Steam leaves a canner through this pipe, and a loose weight on top of it sets the pressure. Heights are from the flat round the lid's port.

- Port: 1/8 NPT, through a boss 10 mm long.
- Weight: a 38 mm disc on edge, with three radial sockets 8.5 mm across. Deep in each is the round edge of a smaller hole, which must seal on the pipe: 3.5 mm across and 14.0 mm in from the rim, 4.3 and 13.8, or 6.1 and 13.2. The small holes go at least 2.4 mm deeper, and 3.1 in the largest.
- With any socket, the weight stays at least 5 mm above the flat and touches only at its seat.
- Clear steam passage: at least 2.5 mm, easy to inspect and clean.
- Fitted with a common spanner. 121 °C steam.
- 20,000 a year.

One tip has to seal three edge sizes, so it is a cone, 30 degrees to the axis, that runs from 3.2 mm to the full 7.5 mm stem. Each edge centres itself on it at its own height.

The pipe is turned from 7/16 inch hexagon bar in 303 stainless, which machines well and resists steam. The hexagon is left at the foot for the spanner. The bore is 2.8 mm and straight, with no step for food to lodge on, and light shows through it.

The stem leaves 0.5 mm all round in the socket. That ring has 12.6 mm² of area, twice the bore's 6.2, so it doesn't throttle the steam. The tip stands 21.8 mm above the hexagon's underside. Even on the largest seat, which sits lowest, the weight clears the hexagon by 1 mm and the flat by 8.5. The thread has a 2 mm relief under the hexagon and goes 7 mm into the port.

CAD program (FreeCAD, mm):

```python
"""Vent pipe. Its origin is under the hexagon, 2.5 mm above the flat round the port. The thread is 1/8 NPT."""

import FreeCAD as App
import Part
from FreeCAD import Vector
from math import cos, radians, sin, sqrt, tan

NPT_1_8 = (10.3, 0.941)
VENT_IN = 7
HEX_AF, HEX_H, HEX_LAND, HEX_CHAMFER, STEM_D = 11.11, 5, 10.7, 0.6, 7.5  # 7/16 inch spanner
VENT_LIFT, VENT_BORE, TIP_D, TIP_ANGLE = 2.5, 2.8, 3.2, 30  # the bore is straight, with no step for food to lodge on
VENT_THREAD = VENT_LIFT + VENT_IN
RELIEF_W, RELIEF_D, VENT_CHAMFER = 2, 8.8, 0.8
WEIGHT_D = 38
WEIGHT_Z = 29
SOCKET_D = 8.5
SOCKET_DEPTH = 12.5
DRILL_POINT = 118
SEATS = {270: 3.5, 30: 4.3, 150: 6.1}  # 103 g on these seats lifts at 105, 69 and 34 kPa (15, 10 and 5 psi)


def slope(angle):
    return tan(radians(angle))


def seat_r(d):
    """How far from the weight's middle the edge of a seat lies."""
    return WEIGHT_D / 2 - SOCKET_DEPTH - (SOCKET_D - d) / 2 / slope(DRILL_POINT / 2)


TIP_Z = WEIGHT_Z - VENT_LIFT - seat_r(SEATS[270]) + (SEATS[270] - TIP_D) / 2 / slope(TIP_ANGLE)
CONE_Z = TIP_Z - (STEM_D - TIP_D) / 2 / slope(TIP_ANGLE)

thread, corner = NPT_1_8[0] / 2, HEX_AF / sqrt(3)
corners = [
    Vector(corner * cos(radians(a)), corner * sin(radians(a)), -TIP_Z)
    for a in range(0, 360, 60)
]
hexagon = Part.Face(Part.makePolygon(corners + corners[:1])).extrude(Vector(0, 0, 2 * TIP_Z))

# the chamfer's cone runs on down to the underside of the hexagon, clear of its flats
flare = HEX_LAND / 2 + (corner - HEX_LAND / 2) * HEX_H / HEX_CHAMFER
profile = [
    Vector(x, 0, z)
    for x, z in [
        (VENT_BORE / 2, -VENT_THREAD),
        (thread - VENT_CHAMFER, -VENT_THREAD),
        (thread, VENT_CHAMFER - VENT_THREAD),
        (thread, -RELIEF_W),
        (RELIEF_D / 2, -RELIEF_W),
        (RELIEF_D / 2, 0),
        (flare, 0),
        (HEX_LAND / 2, HEX_H),
        (STEM_D / 2, HEX_H),
        (STEM_D / 2, CONE_Z),
        (TIP_D / 2, TIP_Z),
        (VENT_BORE / 2, TIP_Z),
    ]
]
pipe = (
    Part.Face(Part.makePolygon(profile + profile[:1]))
    .revolve(Vector(0, 0, 0), Vector(0, 0, 1), 360)
    .common(hexagon)
)

result = pipe
Part.show(result)
```
